The battery that keeps a robot's axis positions must be changed from outside, without removing the connector plate that it sits behind. This part closes the opening and brings the battery's circuit board out with it.

Sizes are from the centre of the opening:
- opening 56 mm wide and 54 mm high;
- M4 threads in the plate at (±26, ±32.5);
- a foam gasket, squeezed to 1 mm, between plate and part;
- board of 52 × 50 mm on four 10 mm pillars with M3 threads at (±22, ±21), behind the part;
- a socket's flange begins 36 mm to one side, and the plate ends 48 mm above and below.

The board weighs little and nothing else loads the part. Indoor air, wet wiping. 300 a year.

A flat plate does the whole job: it covers the opening and carries the pillars. I cut it by laser from 2 mm DC01 sheet, which needs no tool at 300 a year, then tumble the edges and zinc-plate it against wet wiping.

It measures 68 × 76 mm. That overlaps the opening by 6 mm at the sides and 11 mm above and below, where the M4 screws pass through the gasket. At the side it stays 2 mm clear of the socket's flange. The corners are rounded to 5 mm.

Four 4.5 mm holes take the cover screws and four 3.4 mm holes the pillar screws. Undoing the outer four alone brings out plate, pillars and board as one.

The part in CadQuery (millimetres):

```python
"""Battery hatch."""

import cadquery as cq

CLEAR = {3: 3.4, 4: 4.5, 5: 5.5, 6: 6.6, 8: 9, 10: 11, 14: 15, 16: 18}


def grid(us, vs):
    return [(u, v) for u in us for v in vs]


BOARD_SCREWS = grid((-22, 22), (-21, 21))
HATCH = (-34, 34, -38, 38)
HATCH_SCREWS = grid((-26, 26), (-32.5, 32.5))
SHEET = 2

u0, u1, v0, v1 = HATCH
thickness = SHEET
holes = [(CLEAR[4], HATCH_SCREWS), (CLEAR[3], BOARD_SCREWS)]

plate = (
    cq.Workplane("XY")
    .center((u0 + u1) / 2, (v0 + v1) / 2)
    .rect(u1 - u0, v1 - v0)
    .extrude(thickness)
    .edges("|Z")
    .fillet(5)
)
for d, places in holes:
    plate = plate.cut(cq.Workplane("XY").pushPoints(places).circle(d / 2).extrude(thickness))

result = plate
```
